Two 6 mm steel levers, one on each side of a 36 mm wide frame rail, swing together through 50 degrees to raise a mower's deck, and this part is their pivot. Both are welded to one cross tube, which fixes their spacing. Measured inward from the outer lever's outboard face, that lever fills 0 to 6 mm. Two plain bushes of 16 mm bore in the rail span 8 to 20 and 34 to 46 mm, the inner lever lies at 48 to 54, and a loose washer ends at 57 mm. The levers' holes are 16.25 mm. If the deck snags at a corner, the inner lever presses on the part with up to 2.2 kN. It must come out for service from the outboard side; 1,200 are made yearly, for outdoor use.

Pulling the pin outboard means a head on the outer lever and something removable inside. The head is 22 mm across and 4 mm high. At the other end a circlip sits in a groove 15.2 mm across and 1.1 mm wide, which starts 58.8 mm from the head. The stack measures 57 mm, so 1.8 mm of play stays. A groove at 57.3 mm would leave 0.3 mm, and that is too little. The washer can be 0.3 mm over its thickness and each lever's plate about 0.25 mm, paint on the levers' two outer faces adds about 0.15 mm, and the welded gap between them can be 0.5 mm too wide: 1.45 mm in all, and the stack would then cover that groove by 1.15 mm and keep the circlip out. At 58.8 mm, 0.35 mm of play is left at worst.

The shank is 15.95 mm, free to turn in the 16 mm bushes. The inner lever's 2.2 kN acts 11 mm from the middle of the nearest bush: 24 N m over 398 mm³ is about 61 MPa. Free-cutting steel carries that easily, and the whole pin is turned from bar. A 1 mm chamfer leads it through the bushes, and zinc plating protects it.

The model, in CadQuery:

```python
"""Front pivot pin. z = 0 is the underside of its head, on the outer lever's outboard face, and inward is -z.
The Y values count from the machine's middle; in each pair the first is for the rear pivot's pin, another part, and the second for this one."""

import cadquery as cq

LEVER_T = 6
WALL_Y = 304
RAIL_W = 36
PIVOT_D = 16
CRANK_HUB_OUT = 20
LEVER_GAP = 3
OUTER_Y, CRANK_Y = WALL_Y + LEVER_GAP, WALL_Y - RAIL_W - LEVER_GAP - LEVER_T  # inboard faces of the levers

PIVOT_WASHER_Y = (CRANK_Y - CRANK_HUB_OUT - 3, CRANK_Y - 3)  # rear, front
PIVOT_PLAY = (0.3, 1.8)  # rear, front; washer, plates, paint and welded gap can take 1.45 of the front's
PIVOT_CLIP_Y = [y - play for y, play in zip(PIVOT_WASHER_Y, PIVOT_PLAY)]
PIVOT_HEAD_Y = (WALL_Y + 1, OUTER_Y + LEVER_T)  # rear, front


def pivot_pin_profile(k):
    grip, r = PIVOT_HEAD_Y[k] - PIVOT_CLIP_Y[k], PIVOT_D / 2 - 0.025
    return [(0, 4), (10.2, 4), (11, 3.2), (11, 0), (r, 0), (r, -grip), (7.6, -grip), (7.6, -grip - 1.1), (r, -grip - 1.1), (r, -grip - 4), (r - 1, -grip - 5), (0, -grip - 5)]


pin = cq.Workplane("XZ").polyline(pivot_pin_profile(1)).close().revolve(360, (0, 0, 0), (0, 1, 0))

result = pin
```
